A micro servo needs a lid for its underside that shuts in the circuit board, takes the heads of the case screws and helps to grip the lead. Heights count from the servo's base, and y from its middle. The lid meets the case above at 5.3 mm, on an outline of 12 x 22.3 mm with a rebate of 11.3 x 21.6 mm, 0.6 mm deep, cut into the inside of its 0.8 mm walls. The board, 9.8 x 19.2 mm with cut corners, has its underside at 2.9 mm and small parts below it. Four 1.2 mm screws with heads 2.1 mm across and 0.6 mm high stand at x ±4.55, y ±9.7, and nothing may project below the base. Three 1.2 mm cores lie side by side and leave through the end wall at -y. A tongue 4.4 mm wide comes down behind that wall to 1.65 mm at y = -10.25, its foot rising inward at 18°. We need 200,000 a year.

A plain tray does the job, moulded in glass-filled nylon with 0.8 mm walls and floor.

The lead sets the shape of one end. A sill starts at 0.65 mm and slopes at 18° to match the tongue, leaving 0.95 mm square to the slope. The 1.2 mm cores are squeezed by a fifth as the screws draw the lid up. The window in the end wall is 3.9 mm wide with a 1.4 mm gap, so the cores slide freely while the lid goes on. It is open downward under the end wall, so core and cavity can shut on each other and the mould needs no slide.

The screw heads sit in corner reliefs 0.9 mm deep, 0.3 mm more than their height. Solid seats above them reach 2.7 mm, so 1.8 mm of plastic takes the clamping and the board has 0.2 mm of room. A lip 0.5 mm high locates the lid in the rebate with 0.1 mm of play.

CAD program (build123d, mm):

```python
"""Bottom cover. Tray that shuts the board in and presses the lead against the tongue. Origin: the middle of the base."""

from math import cos, radians, tan
from build123d import *

case_w = 12
case_l = 22.3
corner_r = 0.9
edge_r = 0.3
lower_seam = 5.3
seam_chamfer = 0.1
draft = 0.5
wall, inner_r = 0.8, 0.6
lip_w, lip_h, lip_play = 0.35, 0.5, 0.1  # stepped lip at the seam, and its play on each side in the rebate
edge_break = 0.1
mould_play = 0.2  # room between the screw seats and the board
screw_inset = 1.45
screw_clear = 1.4
screw_x, screw_y = case_w / 2 - screw_inset, case_l / 2 - screw_inset
relief_h, relief_r, relief_flare, relief_inset = 0.9, 1.65, 0.5, 1.2  # corner reliefs for the heads
seat_r = 2.4  # screw seats of the bottom cover
motor_l = 12
board_t = 0.8
deck_z = 15.7
notch_w = 3.9
notch_gap = 1.4
sill_t = 0.65
jaw_angle = 18
jaw_l = 0.9
jaw_y = wall + lip_play - case_l / 2
motor_z = deck_z - motor_l
board_z = motor_z - board_t
seat_z = board_z - mould_play
ON_BASE = (Align.CENTER, Align.CENTER, Align.MIN)
screw_places = [(sx * screw_x, sy * screw_y) for sy in (-1, 1) for sx in (-1, 1)]
relief_places = [(sx * (case_w / 2 - relief_inset), sy * (case_l / 2 - relief_inset)) for sy in (-1, 1) for sx in (-1, 1)]


def top_face(part):
    return part.faces().filter_by(Plane.XY).sort_by(Axis.Z)[-1]


def on_sill(inward, above=0):
    """(y, z) on the lead's sill, so far in from its edge, or so far square above it."""
    return jaw_y + inward, sill_t + inward * tan(radians(jaw_angle)) + above / cos(radians(jaw_angle))


seam = Plane.XY.offset(lower_seam)
with BuildPart() as room:
    with BuildSketch(seam.offset(lip_h)):
        RectangleRounded(case_w - 2 * wall, case_l - 2 * wall, inner_r)
    extrude(amount=wall - lower_seam - lip_h, taper=draft)
    fillet(room.faces().sort_by(Axis.Z)[0].edges(), edge_r)
    with Locations(*relief_places):  # screw seats, just under the board's corners
        Cylinder(seat_r, seat_z, align=ON_BASE, mode=Mode.SUBTRACT)
    ramp_y, ramp_z = on_sill(jaw_l)
    with Locations((0, ramp_y)):  # the floor is raised for the sill
        Box(case_w, jaw_l + wall, ramp_z, align=(Align.CENTER, Align.MAX, Align.MIN), mode=Mode.SUBTRACT)
with BuildPart() as cover:
    with BuildSketch(seam):
        RectangleRounded(case_w, case_l, corner_r)
    extrude(amount=-lower_seam, taper=draft)
    chamfer(top_face(cover).edges(), seam_chamfer)
    with Locations(*relief_places):  # reliefs for the screw heads
        Cone(relief_r + relief_flare, relief_r, relief_h, align=ON_BASE, mode=Mode.SUBTRACT)
    fillet(cover.faces().sort_by(Axis.Z)[0].edges(), edge_r)
    with BuildSketch(seam):  # lip
        RectangleRounded(case_w - 2 * (wall - lip_w), case_l - 2 * (wall - lip_w), inner_r)
    extrude(amount=lip_h)
    chamfer(top_face(cover).edges(), edge_break)
    add(room.part, mode=Mode.SUBTRACT)
    with Locations(*screw_places):
        Cylinder(screw_clear / 2, lower_seam + lip_h, align=ON_BASE, mode=Mode.SUBTRACT)
    with BuildSketch(Plane.YZ):  # the lead's window, between the end wall's lower edge and the sill
        Polygon((-case_l / 2, 0), (jaw_y, 0), (jaw_y, sill_t - edge_break), on_sill(edge_break), on_sill(2 * jaw_l),
                on_sill(2 * jaw_l, notch_gap), on_sill(-case_l / 2 - jaw_y, notch_gap), align=None)
    extrude(amount=notch_w / 2, both=True, mode=Mode.SUBTRACT)

result = cover.part
```
